This plate closes the front of a small tracked machine's hull and carries the hinges of its forward-tilting hood. Measure x from the centreline, y rearward and z up from the ground.

The hull's two side plates, x = 180 to 190 on each side, end at y = -692 and reach from z = 440 to 725. The floor comes up to the same plane at z = 450. Two hinges sit against your rear face. Each takes two M8 screws from the front, at x = ±111 and ±178, z = 744, and resists turning with 16 N m. The same screws hold a thin cover sheet on your front face. That sheet has two more M8 screws at x = ±214, z = 749.

Room: the shut hood's lower edge is at y = -700, z = 766, and it swings about an axis at y = -672, z = 797. The lift arms pass at x = ±263, the end flanges of the lift's cross tube at x = ±248, and the tube itself swings back to y = -707. Stones and brush hit this area. Sixty a year.

The plate has to tie the hull's front edges together and give the hinges a firm seat, in 15 mm of depth before the lift tube. A flat 6 mm S355 plate, laser cut, leaves 9 mm to the tube and needs no bend.

It stands at least 10 mm outside the side plates and 15 mm below the floor line, which gives a ledge for fillet welds all round. Above the bottom taper it widens to 456 mm so that the corner screws have metal round them. The top edge at z = 758 is 8 mm under the shut hood. As the hood tilts, its lower edge swings 42 mm from the hinge axis and the plate's rear top edge lies 44 mm from it, so only 2 mm is left there and the plate can't grow upward.

The four hinge holes are plain, 9 mm. The screws pass through into the hinges, so the plate is clamped between hinge and cover sheet and no thread in it carries the hood. Only the two corner holes are tapped M8, since they hold just the sheet. The outline also has a shallow waist between z = 660 and 722. Apart from the six screw holes the plate is unbroken. Nothing else has to pass through it, and the cover sheet shields only its upper part, so even a 32 × 14 mm slot lower down would let stones and brush into the hull.

CAD program (FreeCAD, mm):

```python
"""Nose plate."""

from math import sin, tan
import FreeCAD as App
import Part
from FreeCAD import Vector

BOTH = (1, -1)
CLEAR = {3: 3.4, 4: 4.5, 5: 5.5, 6: 6.6, 8: 9, 10: 11, 12: 13.5, 16: 17.5}
HULL_HALF = 190
NOSE_Y = -698
NOSE_T = 6
NOSE_HALF = 228
NOSE_TOP = 758
CHIN_Z = 450
HINGE_X = 134
HINGE_HOLES = (-44, -23, 23, 44)
APRON_SCREW_Z = 744
APRON_SCREWS = [(s * (HINGE_X + u), APRON_SCREW_Z) for s in BOTH for u in HINGE_HOLES[1::2]]
APRON_CORNERS = [(s * 214, 749) for s in BOTH]


def outline(*corners):
    """A face through corners (x, z, radius)."""
    points, arcs, edges = [Vector(x, NOSE_Y, z) for x, z, r in corners], [], []
    for k, (p, (x, z, r)) in enumerate(zip(points, corners)):
        a = (points[k - 1] - p).normalize()
        b = (points[(k + 1) % len(points)] - p).normalize()
        half = a.getAngle(b) / 2
        middle = p + (a + b).normalize() * (r / sin(half) - r)
        arcs.append((p + a * (r / tan(half)), middle, p + b * (r / tan(half))))
    for k, (start, middle, end) in enumerate(arcs):
        edges.append(Part.LineSegment(arcs[k - 1][2], start).toShape())
        edges.append(Part.Arc(start, middle, end).toShape())
    return Part.Face(Part.Wire(edges))


def mirrored(*corners):
    """The corners of a left half, followed by those of the right half."""
    return [*corners, *((-c[0], *c[1:]) for c in corners[::-1])]


def holes(d, points):
    return [Part.makeCylinder(d / 2, NOSE_T, Vector(x, NOSE_Y, z), Vector(0, 1, 0)) for x, z in points]


plate = outline(*mirrored((HULL_HALF + 10, CHIN_Z - 15, 8), (NOSE_HALF, 500, 20), (NOSE_HALF, 640, 20), (212, 660, 20), (212, 722, 10), (NOSE_HALF, 734, 6), (NOSE_HALF, NOSE_TOP, 6))).extrude(Vector(0, NOSE_T, 0))

result = plate.cut(holes(CLEAR[8], APRON_SCREWS) + holes(8, APRON_CORNERS))
Part.show(result)
```
